Please design half of an idler wheel for a rubber-tracked mower. Two halves are joined face to face on a steel hub, 60 mm across and 64 mm long, which holds the bearings. There are four idlers on a machine, so 3,200 halves a year.

The wheel rolls on the track's inner face, and its axle is 80 mm above that face. It runs between two rows of guide horns. The gap between the rows is 32.5 mm at the track's face and widens to 41 mm at the horns' tips, 29 mm higher. A wheel carries up to 3 kN from the track, half on each of your pieces. Grit and wet grass get everywhere, and the horns rub when the machine turns.

At 3,200 a year a draw tool pays, and a pressed shell is far lighter than a solid wheel. DC01 draws well, and 2.5 mm leaves enough to weld.

The shell is a shallow cup, 160 mm across. Its rim is 15 mm deep, so a pair is 30 mm wide and clears the horns by just over 1 mm a side at the track's face. From the rim the side leans outward to 19 mm near the hub. The horns lean away over the same height, so the gap grows, and the cone is stiffer against side load than a flat disc.

The outer corner has a 7.5 mm radius, so a horn that rubs is led back and not cut. The centre hole is 60.2 mm, which slips over the hub for welding. There the load is small: 1,500 / (π × 60 × 2.5) = 3 MPa. Each rim stops 0.05 mm short of the middle, which leaves a fine seam to weld.

CAD program (build123d, mm):

```python
"""Idler shell."""

import math
from build123d import *

IDLER_R = 80
SHELL_T, SHELL_RIM, SHELL_HUB, SHELL_BEND, SHELL_GAP, SEAM_GAP = 2.5, 15, 19, 5, 0.1, 0.1
HUB_D = 60


def outline(*points):
    """A face from corners (x, y) or (x, y, radius)."""
    corners = []
    for k, point in enumerate(points):
        here = Vector(*point[:2])
        back, on = ((Vector(*points[i % len(points)][:2]) - here).normalized() for i in (k - 1, k + 1))
        radius = point[2] if len(point) > 2 else 0
        half = math.radians(back.get_angle(on)) / 2
        cut = radius / math.tan(half)
        crown = here + (back + on).normalized() * (radius / math.sin(half) - radius) if radius else None
        corners.append((here + back * cut, crown, here + on * cut))
    edges = []
    for (start, crown, end), after in zip(corners, corners[1:] + corners[:1]):
        if crown:
            edges.append(Edge.make_three_point_arc(start, crown, end))
        if (after[0] - end).length > 1e-6:
            edges.append(Edge.make_line(end, after[0]))
    face = Face(Wire(edges))
    return face if face.normal_at().Z > 0 else -face


def folded(thickness, *points):
    """The section of a bent sheet that lies to the right of a line of corners (x, y, inside radius)."""
    ways = [(Vector(*b[:2]) - Vector(*a[:2])).normalized() for a, b in zip(points, points[1:])]
    near, far = [], []
    for point, a, b in zip(points, ways[:1] + ways, ways + ways[-1:]):
        shift = Vector(a.Y + b.Y, -a.X - b.X) * (thickness / (1 + a.dot(b)))
        radii = (0, 0) if len(point) < 3 else (point[2], point[2] + thickness)[::1 if a.cross(b).Z > 0 else -1]
        near.append((*point[:2], radii[0]))
        far.append((point[0] + shift.X, point[1] + shift.Y, radii[1]))
    return outline(*near, *far[::-1])


def shell_line(radius, end=SEAM_GAP / 2):
    """The outside of a wheel shell, from its axis to its rim."""
    return [(0, SHELL_HUB), (HUB_D / 2 + 5, SHELL_HUB, 10), (radius, SHELL_RIM, SHELL_BEND), (radius, end)]


radius = IDLER_R

with BuildPart() as shell:
    with BuildSketch(Plane.XZ):
        add(folded(SHELL_T, *shell_line(radius)))
    revolve(axis=Axis.Z)
    Hole(HUB_D / 2 + SHELL_GAP)

result = shell.part
```
